Each handwheel of a bench machine has a turning handle on its rim. The rim is moulded phenolic, 13 mm thick and about 15 mm wide, and the handle's axis is 43.5 mm from the wheel's. The handle runs on a steel shoulder screw with an 8 mm shoulder and an M6 thread, which reaches 11 mm below the shoulder.

Design the part in the rim that takes this screw. The shoulder must seat level with the rim's front face. Allow for a hand that leans on the handle with 100 N sideways, 40 mm out from the rim. There are three wheels on a machine, so we need 6,000 a year.

Phenolic would crumble under an M6 thread, so the thread goes into a turned steel bush that is moulded into the rim. I make it 13 mm long, as thick as the rim. Both ends then lie flush, the shoulder seats on steel, and the 11 mm screw doesn't come out at the back.

The outside is 11 mm. This leaves a ring of steel 1.5 mm wide round the 8 mm shoulder, and about 3 mm of phenolic to the rim's outer edge. The leaning hand puts 100 N x 40 mm = 4 Nm on the joint. This tips the bush but doesn't turn it. About the bush's middle the lever is 46.5 mm, so the phenolic at its ends bears 6 x 100 x 46.5 / (11 x 13²) = 15 N/mm², and 1 more from the push itself. Moulded phenolic stands over 100 in compression. What tries to turn the bush is the screw, when it is tightened or loosened, and the bush must not creep out either. A knurl round its middle gives the phenolic its grip.

The material is free-cutting steel 11SMnPb30 from 12 mm bar, turned, knurled, tapped and parted off. Zinc plating keeps the thread from rusting.

The model, in CadQuery:

```python
"""Handle insert. The knurl and the M6 thread are not drawn."""

import cadquery as cq

RIM_T = 13
HANDLE_INSERT = 11

insert = cq.Workplane("XY").circle(HANDLE_INSERT / 2).circle(6 / 2).extrude(RIM_T)

result = insert
```
